- Gives a child's solar robot its face. It plugs on last and comes off by hand.
- Datum: midway between two peg holes, on the mount's front.
- Peg holes: 13.2 mm either side, 9 mm deep. The outer 2.7 mm at each end is 3.06 mm wide; the 3.6 mm between them is 2.9 mm.
- The mount behind is 31.6 mm wide and reaches 2.6 mm above and below the holes. The face should hide it.
- The head tilts about an axis 25.8 mm behind the datum and 15.6 mm below it, up to 39° forward. The gearbox's upright front lies 17 mm ahead of that axis, and the face mustn't touch it.
- Handled by children: no sharp edges, pushes below 40 N.
- 100,000 faces a year.

The chin is the limit. It reaches 19.5 mm below the pegs. Tilted 39 degrees, its back edge comes 25.8 × cos 39° − 3.9 × sin 39° = 17.6 mm ahead of the axis, 0.6 mm clear of the gearbox. A chin 1 mm longer would touch.

The width is 33 mm, which hides the mount. I mould the face in ABS as a shell, 1.4 mm thick with a 1.2 mm rim, 3 mm deep. Eyes, grin and studs all rise forward, so they come straight out of a polished cavity. The domed eyes are hollow behind, to keep the wall even, and their pupils are pierced. The front's outline is rounded by 0.4 mm and the grin's edges by 0.3 mm. The pupils' rims and the back edge are square, so the mould must leave no flash there.

Two pegs, 8.5 mm long, run through nearly the whole depth of the holes. They are a straight 3 mm only in the middle, where the hole pinches them by 0.1 mm. Elsewhere they have draft to leave the mould. The grip is still to be tested.

The model, in CadQuery:

```python
"""Faceplate: origin at the datum, on its back face between the pegs; y up, z forward."""

import math
import cadquery as cq

DRAFT = 1
RIB_DRAFT = 0.5
WALL = 1.2
EDGE = 0.4  # radius on edges that a child handles
LEAD_IN = 0.3
PLAY = 0.2  # what the pegs' roots inside the shell gain on the diameter
PLATE = 1.4
PEG_D, PEG_X = 3, 13.2  # accessory pegs, and half their spacing
LUG_L = 9
LUG_WINDOW = 3.6
FACE_W, FACE_H, FACE_DEEP, FACE_CORNER, BROW = 33, 26.4, 3, 1.8, 6.9
EYE_X, RING_D, RING_WIDE, RING_DEEP = 8.8, 11.6, 0.7, 0.3
EYEBALL_D, EYEBALL_HIGH, PUPIL_D, PUPIL_RIM = 8.4, 1.7, 3.5, 1.25
GRIN_TOP, GRIN_BOTTOM, GRIN_TOP_W, GRIN_BOTTOM_W = -8.5, -17, 31.6, 21
GRIN_RIB, GRIN_HIGH, GRIN_EDGE, GRIN_BARS, GRIN_PITCH = 1, 1, 0.3, 6, 3.3
STUD_D, STUD_HIGH, STUD_INSET, FACE_PEG_L = 1.6, 0.7, 1.7, LUG_L - 0.5


def narrowed(d, length, draft):
    return d - 2 * abs(length) * math.tan(math.radians(draft))


def turned(places, section):
    """Revolves a section in the XZ plane about an upright axis at each place."""
    solid = section.revolve(360, (0, 0, 0), (0, 1, 0)).val()
    return cq.Workplane("XY").pushPoints(places).eachpoint(lambda loc: solid.moved(loc))


def domes(places, d, high, z):
    """Spherical caps of diameter d that stand on height z."""
    radius = (d * d / 4 + high * high) / (2 * high)
    half = math.asin(d / 2 / radius) / 2
    middle = (radius * math.sin(half), z + high - radius * (1 - math.cos(half)))
    section = (
        cq.Workplane("XZ")
        .moveTo(0, z)
        .lineTo(d / 2, z)
        .threePointArc(middle, (0, z + high))
        .close()
    )
    return turned(places, section)


def face_block(height, inset=0):
    """The face's outline, raised from the datum with draft."""
    outline = (
        cq.Sketch()
        .rect(FACE_W - 2 * inset, FACE_H - 2 * inset)
        .vertices()
        .fillet(FACE_CORNER - inset)
    )
    return (
        cq.Workplane("XY")
        .placeSketch(outline)
        .extrude(height, taper=DRAFT)
        .translate((0, BROW - FACE_H / 2, 0))
    )


def grin_outline():
    return (
        cq.Workplane("XY", origin=(0, 0, FACE_DEEP))
        .polyline([
            (-GRIN_BOTTOM_W / 2, GRIN_BOTTOM),
            (GRIN_BOTTOM_W / 2, GRIN_BOTTOM),
            (GRIN_TOP_W / 2, GRIN_TOP),
            (-GRIN_TOP_W / 2, GRIN_TOP),
        ])
        .close()
    )


back, eyes = FACE_DEEP - PLATE, [(-EYE_X, 0), (EYE_X, 0)]
face = face_block(FACE_DEEP).faces(">Z").edges().fillet(EDGE)
face = face.cut(face_block(back, WALL))

rings = (
    cq.Workplane("XY", origin=(0, 0, FACE_DEEP))
    .pushPoints(eyes)
    .circle(RING_D / 2)
    .circle(RING_D / 2 - RING_WIDE)
    .extrude(-RING_DEEP)
)
pupils = (
    cq.Workplane("XY", origin=(0, 0, back))
    .pushPoints(eyes)
    .circle(PUPIL_D / 2)
    .extrude(PLATE + EYEBALL_HIGH)
)
# a flat rim round each pupil
rims = (
    cq.Workplane("XY", origin=(0, 0, FACE_DEEP + PUPIL_RIM))
    .pushPoints(eyes)
    .circle(EYEBALL_D / 2)
    .extrude(EYEBALL_HIGH - PUPIL_RIM)
)
face = (
    face.cut(rings)
    .union(domes(eyes, EYEBALL_D, EYEBALL_HIGH, FACE_DEEP))
    .cut(domes(eyes, EYEBALL_D - 2 * WALL, EYEBALL_HIGH, back))
    .cut(pupils)
    .cut(rims)
)

bars = (
    cq.Workplane("XY", origin=(0, (GRIN_TOP + GRIN_BOTTOM) / 2, FACE_DEEP))
    .rarray(GRIN_PITCH, 1, GRIN_BARS, 1)
    .rect(GRIN_RIB, GRIN_TOP - GRIN_BOTTOM)
    .extrude(GRIN_HIGH)
)
gaps = grin_outline().offset2D(-GRIN_RIB).extrude(GRIN_HIGH).cut(bars)
grin = (
    grin_outline()
    .extrude(GRIN_HIGH)
    .edges("|Z")
    .fillet(GRIN_RIB)
    .cut(gaps)
    .faces(">Z")
    .edges()
    .fillet(GRIN_EDGE)
)
face = face.union(grin)

studs = [(side * (FACE_W / 2 - STUD_INSET), y) for side in (-1, 1) for y in (BROW - STUD_INSET, BROW - FACE_H + STUD_INSET)]
face = face.union(domes(studs, STUD_D, STUD_HIGH, FACE_DEEP))

pegs = [(-PEG_X, 0), (PEG_X, 0)]
# each peg runs through all three channels of its lug, and is only parallel where the middle one pinches it
guide = (LUG_L - LUG_WINDOW) / 2
tip = narrowed(PEG_D, FACE_PEG_L - guide - LUG_WINDOW, RIB_DRAFT)
peg_profile = [
    (PEG_D + PLAY, back),
    (narrowed(PEG_D + PLAY, back, DRAFT), 0),
    (narrowed(PEG_D, guide, -RIB_DRAFT), 0),
    (PEG_D, -guide),
    (PEG_D, -guide - LUG_WINDOW),
    (tip, -FACE_PEG_L + LEAD_IN),
    (tip - 2 * LEAD_IN, -FACE_PEG_L),
]
peg_section = (
    cq.Workplane("XZ")
    .polyline([(0, back), *[(d / 2, z) for d, z in peg_profile], (0, -FACE_PEG_L)])
    .close()
)
face = face.union(turned(pegs, peg_section))

result = face
```
